A toy rover's head stands on a pair of these above its deck. From the deck's top, at the middle of the post's slot, the underside of the head's floor is 58 mm up. Deck and floor are 2 mm thick, and each has a 6.95 × 2 mm slot running fore and aft on the same vertical line. The deck's front edge lies 9.5 mm ahead of that line and a motor can begins 11.5 mm behind it. A child leaning on the head puts 10 N down each post. No glue is used; the kit's one screw is 2 × 5 mm with a 4.8 mm flange. Yearly need: 40,000.

The load runs straight down a thin strip, so buckling is the check. In 2 mm plywood 12 mm wide, π² × 4,000 × 8 / 58² gives 94 N against 10 N. The width also fits between the deck's front edge and the motor, and leaves a 2.5 mm shoulder on each side of the tabs. Those shoulders carry the load at 10 / (4 × 2.5) = 1 MPa and set the 58 mm height.

The piece is laser-cut and the same at both ends, so the builder can't fit it upside down. Each 7 mm tab has a 1.2 mm slit that runs 3.5 mm into the post. A screw through the slotted plate spreads the tab, and the tab stops 0.2 mm short of the plate's far face so that the flange pulls the joint tight.

CAD program (CadQuery, mm):

```python
"""Post, drawn flat: x runs rearward from the slot's middle, y up from the deck's top, z through the plywood from one face."""

import cadquery as cq

PLY = 2  # set to the measured thickness of each batch, as the width of the slots in deck and floor must be
SHORT_TAB = 7
TAB_LEAD_IN = 0.3
SLIT_W, SLIT_DEPTH = 1.2, 5.5  # a screw in the slit spreads the tab; the depth counts from the slotted plate's far face
TAB_SET_BACK = 0.2  # a slit tab ends below that face, so that the screw's flange clamps the plate
POST_W = 12
POST_H = 58


def add_tab(body, at, heading, width, slit=0):
    """Adds a tab to the body. It stands on the edge at `at` and points to `heading`, in degrees from +x."""
    half, end = width / 2, PLY - TAB_SET_BACK if slit else PLY
    plane = cq.Workplane("XY", origin=(*at, 0)).transformed(rotate=(0, 0, heading - 90)).plane
    tab = (
        cq.Workplane(plane)
        .polyline([(half, 0), (half, end - TAB_LEAD_IN), (half - TAB_LEAD_IN, end), (TAB_LEAD_IN - half, end),
                   (-half, end - TAB_LEAD_IN), (-half, 0)])
        .close()
        .extrude(PLY)
    )
    body = body.union(tab)
    if slit:
        body = body.cut(cq.Workplane(plane).center(0, PLY - slit / 2).rect(SLIT_W, slit).extrude(PLY))
    return body


post = cq.Workplane("XY").box(POST_W, POST_H, PLY, centered=(True, False, False))
post = add_tab(post, (0, 0), -90, SHORT_TAB, SLIT_DEPTH)
post = add_tab(post, (0, POST_H), 90, SHORT_TAB, SLIT_DEPTH)

result = post
```
